Five rails tie the front of a welded equipment cabinet to its rear: two at each end between 40 mm square posts, and one between the sills near the middle. The clear gap is 663 mm at all five places. An end rail's outer face is flush with the posts and also holds the end cover, whose studs touch it 250 mm either side of mid-length. M5 x 12 cap screws with 8.5 mm heads go into these studs from inside the cabinet and need at least 7.5 mm of thread there. A cover weighs about 5 kg. The worst load is a 250 N push, front to back, on the machine's top, 1,815 mm above the ground, shared by the two ends. Yearly need: 750, for indoor use.

Square steel tube, 40 x 40 x 4 mm, sawn to 663 mm, drilled and powder coated after welding, does both jobs. It lies flush with the posts, and its closed section keeps the frame square.

If one rail alone held an end against the push, each of its welded ends would see 125 N x 1,815 mm / 2 = 113 N·m. With a section modulus of about 5,500 mm³ that is 21 MPa, far below the steel's 235 MPa.

The cover screws sit inside the tube. Each passes a 12 mm hole in the inner wall, which clears its 8.5 mm head, and clamps the outer wall through a 5.5 mm hole. The 4 mm wall leaves 8 mm of the screw for the stud, and nothing stands out into the cabinet.

The middle rail doesn't need the holes. I drill them there as well, so that all five rails are one part.

The part in FreeCAD (millimetres):

```python
"""Cross rail."""

import FreeCAD as App
import Part
from FreeCAD import Vector

TUBE = 40
TUBE_WALL = 4
FRONT_Y = -325
REAR_Y = 378
CROSS_Y = (FRONT_Y + REAR_Y) / 2
CROSS_LONG = REAR_Y - FRONT_Y - TUBE
STUD_Y = (CROSS_Y - 250, CROSS_Y + 250)
X = Vector(1, 0, 0)
CLEARANCE = {2: 2.4, 2.5: 2.9, 3: 3.4, 4: 4.5, 5: 5.5, 6: 6.6, 8: 9}
ACCESS = {4: 10, 5: 12, 8: 18}  # for a screw that sits inside a tube


def oblong(wide, high, long, radius):
    """A bar along y, centred on the origin, with its long edges rounded."""
    bar = Part.makeBox(wide, long, high, Vector(-wide / 2, -long / 2, -high / 2))
    edges = [e for e in bar.Edges if e.BoundBox.YLength > long / 2]
    return bar.makeFillet(radius, edges)


def holes(d, depth, way, points):
    """Drills for holes that go in at the points, against the way."""
    return [Part.makeCylinder(d / 2, depth, p, way * -1) for p in points]


def tube(wide, high, long, wall=TUBE_WALL):
    outside = oblong(wide, high, long, 2 * wall)
    inside = oblong(wide - 2 * wall, high - 2 * wall, long, wall)
    return outside.cut(inside)


rail = tube(TUBE, TUBE, CROSS_LONG)
for d, s in ((CLEARANCE[5], 1), (ACCESS[5], -1)):
    points = [Vector(s * TUBE / 2, y - CROSS_Y, 0) for y in STUD_Y]
    rail = rail.cut(holes(d, TUBE / 2, X * s, points))

result = rail
Part.show(result)
```
